Every finger joint in our prosthetic hand turns on a hardened 3 mm pin, and needs a bearing between that pin and the aluminium part that swings. One design has to suit two places. Each hand takes 18, so 3,600 a year.

Distances are from the joint's middle, along the pin. In a fork, the seat is 4.5 mm in diameter with its shoulder at ±6.1, at the bottom of a 6 mm recess open to the outside. The fork's cheeks start at ±4.1, and the tongue between them ends at ±3.5; the bearing should also keep that tongue centred. In a lever, the 4.5 mm seat opens on the outer faces at ±3.4, a saw cut occupies ±0.85, and the neighbour's cheeks stand at ±4.1.

One bearing takes up to 1,130 N standing still, and about 150 N while it swings slowly through some 100 degrees. It is greased, but sees damp.

At 1,130 N on so small a pin, a plastic liner would creep and a needle bearing has no room. I use a flanged bush in phosphor bronze, turned and reamed in one chucking so that bore and sleeve run true.

The sleeve is 2.5 mm long. In the fork it then reaches in to 3.6 mm from the middle, which leaves the tongue 0.1 mm a side. In the lever it ends at 0.9 mm, just short of the saw cut.

The flange is 0.5 mm thick and 5.6 mm across. It fits the 6 mm recess, and in the lever it becomes the side bearing, 0.2 mm from the cheek. It also stops the bush as it is pressed in from outside. The sleeve is 0.02 mm over its seat, with a chamfered end to start it.

The bore is 3.03 mm. Flange and sleeve together bear on 2.85 mm of pin, so the worst pressure is 1,130 / (3 x 2.85) = 132 MPa, at rest.

The model, in CadQuery:

```python
"""Joint bush. The flange's seat lies on z = 0, which is 6.1 from the joint's middle in a fork and 3.4 in a lever; the sleeve points up, toward that middle."""

import cadquery as cq

LEAD_IN = 0.3
BUSH_LEAD_IN = 0.15
PRESS = 0.02  # a bush is this much larger than its seat, and is pressed in from outside down to its flange
RUN = 0.03  # play of the pin in the bush
JOINT_PIN_D = 3
BUSH_D, BUSH_L, BUSH_FLANGE_D, FLANGE_T = 4.5, 2.5, 5.6, 0.5

inside = JOINT_PIN_D + RUN
seat = BUSH_D
flange = BUSH_FLANGE_D
length = BUSH_L

bush = (
    cq.Workplane("XY", origin=(0, 0, -FLANGE_T))
    .circle(flange / 2)
    .extrude(FLANGE_T)
    .faces(">Z")
    .workplane()
    .circle((seat + PRESS) / 2)
    .extrude(length)
    .faces(">Z")
    .edges()
    .chamfer(LEAD_IN)
    .faces(">Z")
    .workplane()
    .hole(inside)
    .faces(">Z")
    .edges(cq.selectors.RadiusNthSelector(0))
    .chamfer(BUSH_LEAD_IN)
)

result = bush
```
